The wearer of a prosthetic hand chooses grips with three push-buttons on its back. The switches sit on a circuit board inside; this part is what the finger presses, and it keeps splashes out.

- Switches: three in a row across the hand, 11 mm apart. Their tops lie 10.3 mm below the cover's outer skin.
- Cover: 1.8 mm plastic, slightly curved and sloping. It offers a recess 0.8 mm deep, 38.2 x 15.2 mm with round ends, and inside that a window with a 2 mm smaller margin all round.
- No switch may be held down at rest, with printed parts' tolerances in the chain.
- The buttons must be found by touch, yet stand no more than 1.5 mm above the cover.
- Sweat, rain and skin grease.
- 12 pieces a year.

One rubber mat answers both needs: three separate buttons would need three seals. I press it in NBR, between a plate that shapes the buttons and a core that shapes the plungers.

The mat is 38 x 15 mm and 1 mm thick. It lies on the 2 mm ledge round the window, where it is bonded, and stands 0.2 mm above the cover. Each button is a 7.5 mm disc raised 0.8 mm more, enough to find with a fingertip.

The switches lie deep, so a 4 mm plunger about 9 mm long hangs under each button. It ends 0.4 mm short of the switch. That gap takes up the tolerance of the printed cover, so that no switch is held down at rest. Between the plungers the mat is free over the window, and bends there when a button is pressed.

The part in FreeCAD (millimetres):

```python
"""Button panel. Three buttons in one rubber mat

Drawn in its place in the hand, with the origin at the wrist: X to the fingers, Y out of the palm, Z to the thumb.
The buttons face -Y; palm() is the cover's outer skin, or a surface set in from it."""

import math
import FreeCAD as App
import Part
from FreeCAD import Vector

PLAY = 0.4  # clearance of printed fits
PALM_ROWS = [(6, -25.5, 25.5, -25.5, 25.5, 2, 2), (20, -25, 25.3, -26, 33, 2.45, 2.2), (36, -22.5, 25.5, -26, 41, 2.6, 2.6), (55, -18.5, 25.5, -26.5, 46, 3, 3.5), (75, -13.5, 26, -27.5, 48.2, 3.6, 5.6),
             (92, -7, 26.2, -29, 48, 4, 6), (106, -3.5, 25, -31, 47, 4, 4.5)]
BOARD_CENTRE = (56.5, 9)
BOARD_Y = -5.8
BOARD_T = 1
BUTTON_X = 50
BUTTON_PITCH = 11
SWITCH_H = 2.5
PANEL_SIZE = (38, 15)


def rod(at, along, d, length):
    return Part.makeCylinder(d / 2, length, Vector(*at), Vector(*along))


def spline(points, start, end):
    """A cubic curve through 13 points at the parameters 0 to 12, with exact tangents at its ends."""
    poles = [points[0], points[0] + start / 3, *points[1:-1], points[-1] - end / 3, points[-1]]
    weights = [(3, 7, 2)] + [(2, 8, 2)] * 9 + [(2, 7, 3)]  # of three poles at each inner knot, in twelfths
    for _ in range(40):  # the poles settle well before this
        for k, (a, b, c) in enumerate(weights, 2):
            poles[k] = (points[k - 1] * 12.0 - poles[k - 1] * float(a) - poles[k + 1] * float(c)) / float(b)
    curve = Part.BSplineCurve()
    curve.buildFromPolesMultsKnots(poles, [4] + [1] * 11 + [4], [float(k) for k in range(13)], False, 3)
    return curve.toShape()


def section(x, y0, y1, z0, z1, *fullness):
    """The outline across X at x. Its fullness is 2 for an ellipse; a second one holds for the side of y1."""
    y, z, edges = (y0 + y1) / 2, (z0 + z1) / 2, []
    power = lambda t: 2 / fullness[-1 if t < math.pi / 2 else 0]
    for way in (1, -1):
        turns = [k * math.pi / 400 for k in range(401)]
        fine = [Vector(x, y + (y1 - y) * math.copysign(abs(math.cos(t)) ** power(t), math.cos(t)), z + way * (z1 - z) * (math.sin(t) ** power(t) if 0 < k < 400 else 0)) for k, t in enumerate(turns)]
        run = [0.0]
        for a, b in zip(fine, fine[1:]):
            run.append(run[-1] + (b - a).Length)
        points, i = [fine[0]], 0
        for k in range(1, 12):
            s = run[-1] * k / 12
            while run[i + 1] <= s:
                i += 1
            points.append(fine[i] + (fine[i + 1] - fine[i]) * ((s - run[i]) / (run[i + 1] - run[i])))
        points.append(fine[-1])
        tangent = Vector(0, 0, way * run[-1] / 12)
        edges.append(spline(points, tangent, -tangent))
    return Part.Wire(edges)


def even(rows, count):
    """Rows at even steps, on curves through the given ones that never overshoot."""
    steps = [math.hypot(b[0] - a[0], max(abs(v - u) for u, v in zip(a[1:5], b[1:5]))) for a, b in zip(rows, rows[1:])]
    rates = [[(v - u) / h for u, v in zip(a, b)] for a, b, h in zip(rows, rows[1:], steps)]
    slopes = [rates[0], *([2 * p * q / (p + q) if p * q > 0 else 0 for p, q in zip(a, b)] for a, b in zip(rates, rates[1:])), rates[-1]]
    out = []
    for i in range(count):
        s, k = i * sum(steps) / (count - 1), 0
        while k < len(steps) - 1 and s > steps[k]:
            s, k = s - steps[k], k + 1
        t, h = s / steps[k], steps[k]
        out.append(tuple((1 + 2 * t) * (1 - t) ** 2 * a + t * (1 - t) ** 2 * h * p + t * t * (3 - 2 * t) * b + t * t * (t - 1) * h * q for a, b, p, q in zip(rows[k], rows[k + 1], slopes[k], slopes[k + 1])))
    return out


def body(rows, wall=0.0, past=0.0):
    """A smooth solid along X through rows (x, y0, y1, z0, z1, n), set in by wall. Its ends run on by past."""
    def slope(k, i):
        a, b = rows[max(k - 1, 0)], rows[min(k + 1, len(rows) - 1)]
        return (b[i] - a[i]) / (b[0] - a[0])

    inset = [(r[0], *(r[i] + wall * math.hypot(1, slope(k, i)) * (1 if i % 2 else -1) for i in range(1, 5)), *r[5:]) for k, r in enumerate(rows)]
    inset[0] = (inset[0][0] - past, *inset[0][1:])
    inset[-1] = (inset[-1][0] + past, *inset[-1][1:])
    return Part.makeLoft([section(*r) for r in even(inset, 22)], True, False, False, 8)


def palm(wall=0.0):
    return body(PALM_ROWS, wall, past=1 if wall > 0 else 0)


BUTTONS = [(BUTTON_X, BOARD_CENTRE[1] + k * BUTTON_PITCH) for k in (-1, 0, 1)]


def panel_zone():
    half = (PANEL_SIZE[0] - PANEL_SIZE[1]) / 2
    r = PANEL_SIZE[1] / 2
    left, right = BUTTON_X - r, BUTTON_X + r
    low, high = BOARD_CENTRE[1] - half, BOARD_CENTRE[1] + half
    y = -8
    outline = Part.Wire([
        Part.LineSegment(Vector(right, y, low), Vector(right, y, high)).toShape(),
        Part.Arc(Vector(right, y, high), Vector(BUTTON_X, y, high + r), Vector(left, y, high)).toShape(),
        Part.LineSegment(Vector(left, y, high), Vector(left, y, low)).toShape(),
        Part.Arc(Vector(left, y, low), Vector(BUTTON_X, y, low - r), Vector(right, y, low)).toShape(),
    ])
    return Part.Face(outline).extrude(Vector(0, -32, 0))


part = palm(-0.2).common(panel_zone()).cut(palm(0.8))
button_top, button_bottom, plunger_end = palm(-1), palm(0.5), palm(0.3)
for x, z in BUTTONS:
    button = rod((x, -12, z), (0, -1, 0), 7.5, 20).common(button_top).cut(button_bottom)
    plunger = rod((x, BOARD_Y - BOARD_T - SWITCH_H - PLAY, z), (0, -1, 0), 4, 20).common(plunger_end)
    part = part.fuse(button).fuse(plunger)

result = part.removeSplitter()
Part.show(result)
```
